Design the pinion and shaft of a servo's second gear: about 0.85 N m at stall, both directions, up to 560 rpm, greased.

Heights run upward from the underside of the driving wheel's seat:
- below 0: a bronze bush, 4 mm bore, from -2.85 to -0.05, with a 0.4 mm chamfer at its mouth
- 0 to 2.5: the crown of the wheel that drives this part. Its hole can be broached to any tooth form up to 6.2 mm across.
- 6.2 to 9.5: the driven wheel, 45 teeth, module 0.5, shift -0.4, on 14 mm centres, to turn 4.09 times slower
- 9.85 to 13.85: the inner ring of a 4 x 11 x 4 ball bearing, to be a push fit

The gear needs about 0.1 mm of end float between bush and bearing. 1,500 a year.

The ratio asks for 11 teeth. Even with a +0.4 shift their roots are at 4.65 mm, which would leave only 0.3 mm of wall round a 4 mm shaft, so pinion and shaft are one piece. The tooth force is 0.85 / 0.00275, about 310 N, and that takes case-hardened 16MnCr5.

The hob runs through the whole 9.8 mm between the journals. Over the first 2.5 mm the teeth are cropped and ground to 6.21 mm across. The driving wheel goes over them against the shoulder where the full 6.9 mm teeth begin, so the same teeth take torque in and give it out, with no key.

The lower journal is ground to 3.97 mm to run in the bush. Its 0.4 mm root fillet strengthens the corner and fits inside the bush's chamfer. The upper one is 4.00 mm for the bearing. The 9.8 mm body leaves 0.05 mm at each end, which is the float.

The model, in CadQuery:

```python
"""Second pinion."""

import math
import cadquery as cq

EDGE = 0.3  # chamfer of edges and lead-ins
PRESSURE_ANGLE, BACKLASH = 20, 0.03
MODULE, TEETH, SHIFT = 0.5, 11, 0.4
LENGTH, STUB_LENGTH, STUB_D = 9.8, 2.5, 6.2
TIP_PRESS = 0.01
JOURNAL_FILLET = 0.4
RUN = 0.03
BEARING_BORE, BEARING_WIDTH = 4, 4  # 694, static rating 350 N
JOURNAL_D = 4
BUSH_LENGTH = 2.5
FLANGE = 0.3

tip_d = MODULE * (TEETH + 2 + 2 * SHIFT)
root_d = MODULE * (TEETH - 2.5 + 2 * SHIFT)
base_d = MODULE * TEETH * math.cos(math.radians(PRESSURE_ANGLE))


def polar(radius, degrees):
    return (radius * math.cos(math.radians(degrees)), radius * math.sin(math.radians(degrees)))


def half_tooth(d):
    """Half the angle that a tooth takes up at a diameter, in degrees."""
    pressure, local = math.radians(PRESSURE_ANGLE), math.acos(min(1, base_d / d))
    thickness = MODULE * (math.pi / 2 + 2 * SHIFT * math.tan(pressure)) - BACKLASH
    return math.degrees(thickness / (MODULE * TEETH) + math.tan(pressure) - pressure - math.tan(local) + local)


def tooth_gaps():
    """The space around the involute teeth, the first one on +X."""
    outer_d, pitch = tip_d + 0.1, 360 / TEETH
    flank = (base_d, (2 * base_d + outer_d) / 3, outer_d)
    root_half = half_tooth(root_d)

    gaps = cq.Workplane("XY").circle(tip_d / 2 + 1).moveTo(*polar(root_d / 2, -root_half))
    for k in range(TEETH):
        rise, fall = ([polar(d / 2, k * pitch + side * half_tooth(d)) for d in flank] for side in (-1, 1))
        gaps = (
            gaps.lineTo(*rise[0])
            .threePointArc(rise[1], rise[2])
            .threePointArc(polar(outer_d / 2, k * pitch), fall[2])
            .threePointArc(fall[1], fall[0])
            .lineTo(*polar(root_d / 2, k * pitch + root_half))
            .threePointArc(polar(root_d / 2, (k + 0.5) * pitch), polar(root_d / 2, (k + 1) * pitch - root_half))
        )
    return gaps.close().extrude(LENGTH)


near, start = JOURNAL_D - RUN, -(FLANGE + BUSH_LENGTH)
far, end = BEARING_BORE, LENGTH + BEARING_WIDTH
stub = STUB_D + TIP_PRESS

# the half section, as (diameter, height)
blank = [
    (0, start),
    (near - 2 * EDGE, start),
    (near, start + EDGE),
    (near, 0),
    (stub - 2 * EDGE, 0),
    (stub, EDGE),
    (stub, STUB_LENGTH),
    (tip_d, STUB_LENGTH),
    (tip_d, LENGTH - EDGE),
    (tip_d - 2 * EDGE, LENGTH),
    (far, LENGTH),
    (far, end - EDGE),
    (far - 2 * EDGE, end),
    (0, end),
]

shaft = (
    cq.Workplane("XZ")
    .polyline([(d / 2, z) for d, z in blank])
    .close()
    .revolve(360, (0, 0, 0), (0, 1, 0))
    .edges("%CIRCLE")
    .filter(lambda e: abs(2 * e.radius() - near) + abs(e.Center().z) < 0.01)
    .fillet(JOURNAL_FILLET)
    .cut(tooth_gaps())
)

result = shaft
```
